This partition separates two neighbouring module ports in a sheet-metal cage, and ties the cage's roof and floor to the circuit board. Heights count from the board's top face, lengths from its front edge. The ports are 14 mm wide at a pitch of 14.25 and open at -5; the cage's rear wall begins at 43.55. The roof fills 9.45 to 9.7, with slots of 2.7 x 0.35 mm at 1.95, 11.05, 20.15, 29.25 and 38.35, and 0.4 mm is free above it. The floor fills 0.25 to 0.5 and ends at 30, with slots of the same size at 5, 19 and 27. Plated holes of 1.05 mm in the 1.57 mm board lie at 5, 19, 27 and 35. The cage is pushed onto the board from above after soldering. Each cage takes three, so 300,000 a year.

Pitch less port width leaves 0.25 mm, so the partition is a flat stamping of 0.25 quarter-hard stainless 304 with no formed features between the ports.

Five tabs, 2.4 wide, pass through the roof. Three are long and are folded 0.9 mm over it after fitting, which locks the roof down; they rise 0.25 above it, within the free 0.4. The other two end flush and only locate.

The lower edge rests on the floor. Three lugs pass through the floor's slots and stand on the board, and behind the floor the whole edge comes down to the board. The push that seats the cage thus goes straight through the partition and does not bend the floor.

Four tails below the edge enter the plated holes. Each has two beams of 0.32 round an eye, 1.16 wide over all, and is squeezed by the 1.05 hole. The contact needs no solder.

The part in FreeCAD (millimetres):

```python
"""Cage divider."""

import FreeCAD as App
import Part
from FreeCAD import Vector

PORT_H = 8.95
CAGE_L = 48.8
CAGE_T = 0.25
MOUTH, FLOOR_Z, FLOOR_L = -5, 0.25, 35
CAGE_END = MOUTH + CAGE_L
SEAT_Z = FLOOR_Z + CAGE_T
ROOF_Z = SEAT_Z + PORT_H
CAGE_TOP = ROOF_Z + CAGE_T
SIDE_END = CAGE_END - 2 * CAGE_T
VENT_X = 15.6
VENT_STEP = 4.55
TAB_X = [VENT_X + k * VENT_STEP for k in (-3, -1, 1, 3, 5)]  # every second one is folded over the roof
TAB_W = 2.4
TAB_FOLD = 1.2
TAIL_X = [5, 19, 27, 35]
EYE_BEAM = 0.32
EYE_WIDTHS = [(0.32, 0.4), (0.32, 0), (0.52, -0.6), (0.52, -1), (0.32, -1.5), (0.32, -1.9)]  # width, z
TAIL_WIDTHS = [*[(width + 2 * EYE_BEAM, z) for width, z in EYE_WIDTHS[1:]], (0.4, -2.6)]
EYE, TAIL = [[(side * width / 2, z) for side in (-1, 1) for width, z in widths[::-side]] for widths in (EYE_WIDTHS, TAIL_WIDTHS)]


def teeth(middles, width, root, tip):
    """The corners of a row of square teeth or notches along an edge."""
    way = 1 if middles[-1] >= middles[0] else -1
    return [(m + way * side * width / 2, h) for m in middles for side, h in ((-1, root), (-1, tip), (1, tip), (1, root))]


def plate(outline):
    points = [Vector(x, -CAGE_T / 2, z) for x, z in [*outline, outline[0]]]
    return Part.Face(Part.makePolygon(points)).extrude(Vector(0, CAGE_T, 0))


def pins(outline, places):
    return [plate([(place + x, z) for x, z in outline]) for place in places]


FLOOR_END = MOUTH + FLOOR_L
LUG_X = [x for x in TAIL_X if x < FLOOR_END]


def divider_outline():
    """Lugs pass through the floor and stand on the board; tabs pass through the roof."""
    rear = [(FLOOR_END + 0.5, SEAT_Z), (FLOOR_END + 0.5, 0), (SIDE_END, 0), (SIDE_END, ROOF_Z)]
    upper = teeth(TAB_X[::-1], TAB_W, ROOF_Z, CAGE_TOP)
    return [(MOUTH, SEAT_Z), *teeth(LUG_X, TAB_W, SEAT_Z, 0), *rear, *upper, (MOUTH, ROOF_Z)]


divider = plate(divider_outline())

# Pointed tails, drawn free; only their beams meet the board's plated holes, and give 0.07 each
divider = divider.fuse(pins(TAIL, TAIL_X)).cut(pins(EYE, TAIL_X))

folds = [
    Part.makeBox(TAB_W, TAB_FOLD, CAGE_T, Vector(x - TAB_W / 2, CAGE_T / 2 - TAB_FOLD, CAGE_TOP))
    for x in TAB_X[::2]
]
divider = divider.fuse(folds).removeSplitter()
bends = [
    edge
    for edge in divider.Edges
    if abs(edge.CenterOfMass.z - CAGE_TOP - CAGE_T) < 1e-4 and abs(edge.CenterOfMass.y - CAGE_T / 2) < 1e-4
]
divider = divider.makeFillet(CAGE_T - 0.05, bends)

result = divider
Part.show(result)
```
